Between the two 6001 bearings of a small robot wheel, this part passes the axle nut's clamping force from one inner ring to the other, so that the nut can be tight and the wheel still turns freely. The axle is 11.97 mm in diameter, the inner rings measure 17.1 mm outside, and the shoulders in the hub hold the outer rings 17 mm apart in a bore of 24 mm. Allow for a clamping force of 10 kN and occasional damp behind the bearings' seals; 400 are needed a year.

The length does the work here. It is 17 mm, the same as between the hub's shoulders. If it were shorter, the nut would pull the inner rings together and load the balls sideways.

It is a plain ring turned from 6061-T6 bar, with both faces square to the bore. The 12.2 mm bore slips over the axle by hand. Outside it is 16 mm, inside the 17.1 mm of the inner rings, so it can't rub on seals or outer rings.

With its 0.3 mm chamfers each end face has 69 mm² left. The inner rings' own bore edges are rounded by up to 0.6 mm, so they may touch only 49 mm² of it, from 13.2 to 15.4 mm in diameter, and 10 kN press there with 202 MPa. The alloy yields at about 270 MPa, so steel isn't needed.

The part in build123d (millimetres):

```python
"""Bearing spacer. Between the inner rings."""

from build123d import *

HUB_Z = (-18, 15)
BEARINGS = {6001: (12, 28, 8, 17.1), 6002: (15, 32, 9, 20.4), 6903: (17, 30, 7, 21.2)}  # bore, outside, width, inner ring
ADD = Mode.ADD


def outline(corners, plane=Plane.XY):
    """A sketch through the corners (u, v) or (u, v, radius)."""
    with BuildSketch(plane) as sketch:
        with BuildLine():
            Polyline([c[:2] for c in corners], close=True)
        make_face()
        for u, v, radius in (c for c in corners if c[2:] and c[2]):
            fillet(sketch.vertices().sort_by_distance((u, v, 0))[0], radius)
    return sketch.sketch


def spun(corners, mode=ADD):
    """The outline (r, z) revolved about z."""
    revolve(outline(corners, Plane.XZ).face(), Axis.Z, mode=mode)


def tube(bore, d, z, lead=0.0, mode=ADD):
    """A ring between two heights; lead chamfers its outer edges."""
    r, (a, b) = d / 2, z
    rim = [(r - lead, a), (r, a + lead), (r, b - lead), (r - lead, b)] if lead else [(r, a), (r, b)]
    spun([(bore / 2, a), *rim, (bore / 2, b)], mode)


BEARING_SPACER, BEARING_SPACER_L = (12.2, 16, 0.3), HUB_Z[1] - HUB_Z[0] - 2 * BEARINGS[6001][2]

with BuildPart() as spacer:
    tube(*BEARING_SPACER[:2], (0, BEARING_SPACER_L), BEARING_SPACER[2])

result = spacer.part
```
